Turning backbone of an ultrasonic drilling head. Sizes in mm; z = 0 is the housing's front face, positive toward the drill.

- Chuck: 1:4 cone, 64 across at z = 16, and a face at z = 9; slots for 4 mm pins at radius 28.5, 90° and 260°. Its vibrator, 37 across, hangs back to z = −22.3.
- Union nut M75 × 1.5, z 4.5 to 14
- Seal bore 76.4, z 0 to −7
- Disc: 57 bore, 4 thick, front face z −17.5; six M3 × 10 on a 67 circle, 3 mm dowel
- Bearings: 50 bore, z −26.5 to −53.5, inner land 57; then a nut M50 × 1.5, 12.5 long
- Shank: 42 socket, z −66.5 to −73; six M5 × 30 on a 27 circle, 4 mm dowel
- Two contact blocks, 4 × 10 × 6, radius 22.5, tops at z 7.5; plugs 16 × 2 must pass outward ahead of the disc
- Accelerometer on the axis, M3 × 12
- 2 kN, 10 Nm, 8,000 rpm; 20 yearly

Chuck, bearings and shank must run on one axis, so one piece carries all three seats. I turn it from 42CrMo4, which is strong enough for the threads, and grind the seats.

The front is a 75.94 mm head with the cone and face for the chuck; behind it a 50.01 mm journal gives the bearings a light press fit. The front bearing stops on a shoulder at z −26.5. The plug for the shank is 42.03, so it is 0.03 tight.

The bore is 41 in the head, to clear the vibrator, and 38 behind. That leaves 5.7 mm of wall inside the bearings at the undercut by their shoulder, and 4.8 mm at the thinnest point, between the corner of the bore's floor and the relief of the nut's thread: 2,000 N on 645 mm² is 3.1 MPa. A 21 mm floor takes the shank's screws from inside, and the accelerometer's thread.

Two 19 × 5 ports at z −13.5 pass the plugs just ahead of the disc. Grooves lead from them up to the contact pockets. The ports lie opposite each other for balance.

The part in CadQuery (millimetres):

```python
"""Core. Pressed into the shank; its cone and face centre the chuck without play."""

import math
import cadquery as cq

PILOT = 0.06
CLOSE = 0.02
GLUE = 0.1
BREAK, LEAD = 0.3, 0.5
PITCH = {2.5: 0.45, 3: 0.5, 4: 0.7, 5: 0.8, 10: 1.5}
CLEAR = {2.5: 2.9, 3: 3.4, 4: 4.5, 5: 5.5}
BEARING_BORE = 50
BEARING_W = 12
INNER_LAND = 57
SPACER_W = 3
SEAT_FRONT = -26.5
SPACER_BACK = SEAT_FRONT - BEARING_W - SPACER_W
SEAT_BACK = SPACER_BACK - BEARING_W
RING_THREAD, LAND_D, LAND_FRONT, RELIEF_W, RELIEF_H = 75, 76, 3, 3, 1.2
FLANGE_D = 64
FLANGE_BACK = 9
SEAT_TAPER = 1 / 4
DRIVE_PIN = (4, 10)
DRIVE_PIN_R = 28.5
DRIVE_PIN_DEPTH = 6.5
DRIVE_ANGLES = (90, 260)
CONTACT_R = 22.5
CONTACT_RISE = 1.5
CONTACT_BLOCK = (4, 10, 6)
CORE_FRONT, HEAD_BACK, HEAD_BORE, HEAD_FLOOR, RECESS_D, RECESS_H = 16, -17.5, 41, -20, 50, 2.5
CORE_BORE, CORE_FLOOR, THREAD_BACK, SPIGOT_D, SPIGOT_TIGHT, CORE_BACK = 38, -52, -66, 42, 0.03, -73
JOURNAL_D, JOURNAL_END = BEARING_BORE + 0.01, SEAT_BACK + 1  # k5
WIRE_PORT, WIRE_PORT_Z, WIRE_PORT_ANGLES = (19, 5), -13.5, (0, 180)  # wide enough to pass the plugs
CONTACT_SEAT = FLANGE_BACK - CONTACT_RISE - CONTACT_BLOCK[2]
LEAD_WAY_W = 6
LEAD_WAY_R = 21.5
SHANK_SCREW, SHANK_SCREWS, SHANK_CIRCLE, SHANK_SCREW_ANGLE = (5, 30), 6, 27, 30
SHANK_DOWEL, SHANK_DOWEL_R, SHANK_DOWEL_ANGLE = (4, 10), 16.5, 60
ACCEL_SCREW = (3, 12)
ACCEL_RELIEF = (4, 14)
DISC_T = 4
DISC_CIRCLE, DISC_SCREWS, DISC_SCREW_ANGLE, DISC_DOWEL = 67, 6, 30, 60
SUNK_SCREW, SMALL_DOWEL = (3, 10), (3, 8)


def polar(radius, angle):
    """x and y of a point at this radius and angle."""
    return radius * math.cos(math.radians(angle)), radius * math.sin(math.radians(angle))


def circle_of(diameter, count, first=0):
    return [polar(diameter / 2, first + 360 * k / count) for k in range(count)]


def seat_d(z):
    return FLANGE_D + (z - CORE_FRONT) * SEAT_TAPER


def tap_depth(screw, grip):
    """The thread runs two pitches past the tip of a screw that clamps this grip."""
    return screw[1] - grip + 2 * PITCH[screw[0]]


def turned(*corners):
    """The half section revolved about z. A corner is (diameter, z) or (diameter, z, chamfer)."""
    points = []
    for i, (d, z, *edge) in enumerate(corners):
        corner = cq.Vector(d / 2, z)
        if edge:
            for other in (corners[i - 1], corners[(i + 1) % len(corners)]):
                along = (cq.Vector(other[0] / 2, other[1]) - corner).normalized()
                points.append(corner + along * edge[0])
        else:
            points.append(corner)
    return cq.Workplane("XZ").polyline([(p.x, p.y) for p in points]).close().revolve(360, (0, 0), (0, 1))


def blind_hole(d, depth, pitch=0.0, point=140):
    """Cutter for a hole from z = 0 down, with the drill's point. With a pitch it is tapped to depth and drilled two pitches further."""
    core, bottom = d - pitch, -depth - 2 * pitch
    step = [(d, -depth), (core, -depth)] if pitch else []
    return turned((0, 0), (d, 0), *step, (core, bottom), (0, bottom - core / 2 / math.tan(math.radians(point / 2))))


def tapped_hole(screw, grip):
    return blind_hole(screw[0], tap_depth(screw, grip), PITCH[screw[0]])


def on_front(z, points, cutter):
    return cq.Workplane().newObject([cutter.val().moved(cq.Location((x, y, z))) for x, y in points])


def on_back(z, points, cutter):
    return cq.Workplane().newObject([cutter.val().moved(cq.Location((x, y, z), (180, 0, 0))) for x, y in points])


DISC_SCREW_AT, DISC_DOWEL_AT = circle_of(DISC_CIRCLE, DISC_SCREWS, DISC_SCREW_ANGLE), polar(DISC_CIRCLE / 2, DISC_DOWEL)
SHANK_SCREW_AT, SHANK_DOWEL_AT = circle_of(SHANK_CIRCLE, SHANK_SCREWS, SHANK_SCREW_ANGLE), polar(SHANK_DOWEL_R, SHANK_DOWEL_ANGLE)
DRIVE_PIN_AT = [polar(DRIVE_PIN_R, a) for a in DRIVE_ANGLES]
DOWEL_DEPTH = 5  # of every clocking dowel, in the piece that it is bonded into


def core_body():
    land, shoulder, spigot = LAND_D - PILOT, INNER_LAND - PILOT, SPIGOT_D + SPIGOT_TIGHT
    nose_relief, nut_relief, undercut = RING_THREAD - 2 * RELIEF_H, BEARING_BORE - 2 * RELIEF_H, BEARING_BORE - 0.6
    return turned(
        (RING_THREAD, CORE_FRONT, 1), (RING_THREAD, LAND_FRONT + RELIEF_W), (nose_relief, LAND_FRONT + RELIEF_W), (nose_relief, LAND_FRONT),
        (land, LAND_FRONT, LEAD), (land, HEAD_BACK, LEAD), (shoulder, HEAD_BACK), (shoulder, SEAT_FRONT, BREAK),
        (undercut, SEAT_FRONT), (undercut, SEAT_FRONT - 2), (JOURNAL_D, SEAT_FRONT - 2), (JOURNAL_D, JOURNAL_END, LEAD),
        (nut_relief, JOURNAL_END), (nut_relief, JOURNAL_END - RELIEF_W), (BEARING_BORE, JOURNAL_END - RELIEF_W), (BEARING_BORE, THREAD_BACK, 1),
        (spigot, THREAD_BACK), (spigot, CORE_BACK, 0.8), (0, CORE_BACK), (0, CORE_FLOOR), (CORE_BORE, CORE_FLOOR), (CORE_BORE, HEAD_FLOOR, 1),
        (HEAD_BORE, HEAD_FLOOR), (HEAD_BORE, FLANGE_BACK - RECESS_H, LEAD), (RECESS_D, FLANGE_BACK - RECESS_H), (RECESS_D, FLANGE_BACK, BREAK),
        (seat_d(FLANGE_BACK), FLANGE_BACK), (FLANGE_D, CORE_FRONT, LEAD))


def lead_way():
    """Cutter for the groove down the core's bore and the port through its wall, toward +x."""
    port = cq.Workplane("YZ", origin=(0, 0, WIRE_PORT_Z)).slot2D(*WIRE_PORT).extrude(LAND_D / 2)
    groove = (
        cq.Workplane("XY", origin=(LEAD_WAY_R - LEAD_WAY_W / 2, 0, WIRE_PORT_Z))
        .slot2D(2 * LEAD_WAY_W, LEAD_WAY_W)
        .extrude(CONTACT_SEAT - WIRE_PORT_Z)
    )
    return port.union(groove)


shank_holes = (
    cq.Workplane("XY", origin=(0, 0, CORE_BACK))
    .pushPoints(SHANK_SCREW_AT)
    .circle(CLEAR[SHANK_SCREW[0]] / 2)
    .extrude(CORE_FLOOR - CORE_BACK)
)

# tapped through for the accelerometer's screw
accel_hole = cq.Workplane("XY", origin=(0, 0, CORE_BACK)).circle(ACCEL_SCREW[0] / 2).extrude(CORE_FLOOR - CORE_BACK)

# pockets for the spring contacts
contact_pockets = (
    cq.Workplane("XY", origin=(0, 0, CONTACT_SEAT))
    .polarArray(CONTACT_R - CONTACT_BLOCK[0], WIRE_PORT_ANGLES[0], 360, len(WIRE_PORT_ANGLES))
    .rect(3 * CONTACT_BLOCK[0] + GLUE, CONTACT_BLOCK[1] + GLUE)
    .extrude(CONTACT_BLOCK[2])
    .edges("|Z")
    .fillet((CONTACT_BLOCK[0] + GLUE) / 2)
)

core = (
    core_body()
    .cut(on_front(FLANGE_BACK, DRIVE_PIN_AT, blind_hole(DRIVE_PIN[0] + CLOSE, DRIVE_PIN_DEPTH + 1)))
    .cut(shank_holes)
    .cut(on_back(HEAD_BACK, DISC_SCREW_AT, tapped_hole(SUNK_SCREW, DISC_T)))
    .cut(on_back(HEAD_BACK, [DISC_DOWEL_AT], blind_hole(SMALL_DOWEL[0] + CLOSE, DOWEL_DEPTH + 1)))
    .cut(on_back(CORE_BACK, [SHANK_DOWEL_AT], blind_hole(SHANK_DOWEL[0] + CLOSE, DOWEL_DEPTH + 1)))
    .cut(accel_hole)
    .cut(on_back(CORE_BACK, [(0, 0)], blind_hole(*ACCEL_RELIEF)))
    .cut(contact_pockets)
)
for angle in WIRE_PORT_ANGLES:
    core = core.cut(lead_way().rotate((0, 0, 0), (0, 0, 1), angle))

result = core
```
